Two rails brace the cup frame of a glass lifter, one above and one below the 8 mm centre plate that carries the whole frame. Measured from the turning axis, the plate's edge is at 150 mm and the cup bar begins at 255 mm; the rail joins two 50 mm square uprights whose facing sides are 250 mm apart, and its back is flush with theirs and the plate's. With an off-centre 200 kg sheet, one rail may see 1.7 kN across its middle. The frame is painted. 600 rails a year.

A plain length of 40 x 40 x 3 mm S235 tube does this job with one saw cut at each end. Taken as a beam on the uprights, without help from the plate's other welds, it sees 1.7 kN x 250 mm / 4 = 106 N·m. On 4.8 cm³, with the tube's round corners, that is 22 MPa.

The 40 mm depth stays inside the 50 mm uprights, so nothing stands out toward the glass. Sitting directly against the plate's edge, the rail reaches 190 mm from the axis and leaves 65 mm before the cup bar, enough for hoses to pass.

Both ends are closed by the uprights when welded. A 3 mm hole in the middle of one side lets the heated air out; without it, the air would blow through the last of the weld.

The part in CadQuery (millimetres):

```python
"""Rail."""

import cadquery as cq

VENT_D = 3  # lets the air out of hollows that are welded shut
TUBE_WALL = 3
TUBE_R = 4.5
UPRIGHT_X = 150
UPRIGHT_W = 50
RAIL_W = 40
RAIL_L = 2 * UPRIGHT_X - UPRIGHT_W


def box_tube(w, h, wall, radius, length):
    """Hollow section along z, about its middle."""
    outer = cq.Workplane("XY").box(w, h, length).edges("|Z").fillet(radius)
    inner = (
        cq.Workplane("XY")
        .box(w - 2 * wall, h - 2 * wall, length)
        .edges("|Z")
        .fillet(radius - wall)
    )
    return outer.cut(inner)


vent = cq.Workplane("YZ").circle(VENT_D / 2).extrude(RAIL_W)
rail = box_tube(RAIL_W, RAIL_W, TUBE_WALL, TUBE_R, RAIL_L).cut(vent)

result = rail
```
